For cutting certain threads, a lathe's operator fits this 45-tooth gear by hand into the train between spindle and leadscrew, where it meshes with gears of module 1.5, 20° pressure angle and 8 mm face width. It slides on a 14 mm shaft or sleeve with a 4 mm key standing 1.5 mm proud; two gears share 18 mm of length there, side by side, and the teeth of one must not touch those of the other. It passes at most 16 N m before an overload pin lets go, runs greased under a cover, and is needed 1,500 times a year.

At 16 N m the tooth force is 16,000 / 33.75 = 474 N. On 8 mm of face at module 1.5, with a form factor of about 2.4, that bends the tooth root with some 95 N/mm². Plain C45 carries this without hardening, so the gear is turned, hobbed and blackened.

The pitch diameter is 67.5 mm and the tip 70.5 mm. The rim is 8 mm wide like its mates. A 24 mm hub stands 1 mm proud on one side and brings the length to 9 mm, half of the shared sleeve. With two gears set hub to hub, the rims stay 2 mm apart.

The teeth are chamfered at both ends, which helps them slide into mesh by hand. The keyway runs right through, so the gear goes on either way round.

The model, in CadQuery:

```python
"""Change gear 45."""

from math import acos, cos, degrees, pi, radians, sin, tan
import cadquery as cq


def polar(r, angle):
    return r * cos(radians(angle)), r * sin(radians(angle))


BACKLASH = 0.1
EDGE = 0.4
KEY = {3: (3, 1.8, 1.4), 4: (4, 2.5, 1.8), 8: (7, 4, 3.3)}  # DIN 6885: height, depth in shaft, in hub
GEAR_W = 8
GEAR_HUB = 9
CHANGE_MODULE, GEAR_BORE, GEAR_KEY, GEAR_HUB_D = 1.5, 14, 4, 24


def turned(*profile):
    """Revolves a closed profile of (diameter, z) about z."""
    points = [(d / 2, z) for d, z in profile]
    return cq.Workplane("XZ").polyline(points).close().revolve(360, (0, 0, 0), (0, 1, 0))


def gear(module, teeth, z0, z1):
    """A 20 degree involute spur gear with a tooth on +x."""
    pressure, pitch = radians(20), module * teeth / 2
    base, root, tip = pitch * cos(pressure), pitch - module * 1.25, pitch + module
    thickness = module * pi / 2 - BACKLASH

    def flank(r, side):
        roll = acos(min(base / r, 1))
        return polar(r, side * degrees(thickness / 2 / pitch + tan(pressure) - pressure - tan(roll) + roll))

    foot = max(base, root - 0.05)
    middle = (foot + tip) / 2
    plane = cq.Workplane("XY", origin=(0, 0, z0))
    tooth = (
        plane.moveTo(*flank(foot, 1))
        .threePointArc(flank(middle, 1), flank(tip, 1))
        .threePointArc((tip, 0), flank(tip, -1))
        .threePointArc(flank(middle, -1), flank(foot, -1))
        .lineTo(*flank(root - 0.5, -1))
        .lineTo(*flank(root - 0.5, 1))
        .close()
        .extrude(z1 - z0)
    )
    rim = cq.Workplane("XY")
    for i in range(teeth):
        rim = rim.add(tooth.rotate((0, 0, 0), (0, 0, 1), 360 * i / teeth))
    return plane.circle(root).extrude(z1 - z0).union(rim)


def toothed(module, teeth, z0, z1):
    """A gear rim whose teeth are chamfered at both ends."""
    tip, c = module * (teeth + 2), 0.4 * module
    return gear(module, teeth, z0, z1).cut(
        turned(
            (tip - 3 * c, z0 - c / 2),
            (tip + 2 * c, z0 - c / 2),
            (tip + 2 * c, z1 + c / 2),
            (tip - 3 * c, z1 + c / 2),
            (tip + c, z1 - 1.5 * c),
            (tip + c, z0 + 1.5 * c),
        )
    )


def keyed_bore(d, width, z0, z1):
    bore = turned(
        (0, z0),
        (d + 2 * EDGE, z0),
        (d, z0 + EDGE),
        (d, z1 - EDGE),
        (d + 2 * EDGE, z1),
        (0, z1),
    )
    keyway = cq.Workplane("XY", origin=(0, 0, z0)).box(
        d / 2 + KEY[width][2], width, z1 - z0, centered=(False, True, False)
    )
    return bore.union(keyway)


def change_gear(teeth):
    hub = cq.Workplane("XY", origin=(0, 0, -GEAR_HUB)).circle(GEAR_HUB_D / 2).extrude(GEAR_HUB - GEAR_W)
    return (
        toothed(CHANGE_MODULE, teeth, -GEAR_W, 0)
        .union(hub)
        .cut(keyed_bore(GEAR_BORE, GEAR_KEY, -GEAR_HUB, 0))
    )


result = change_gear(45)
```
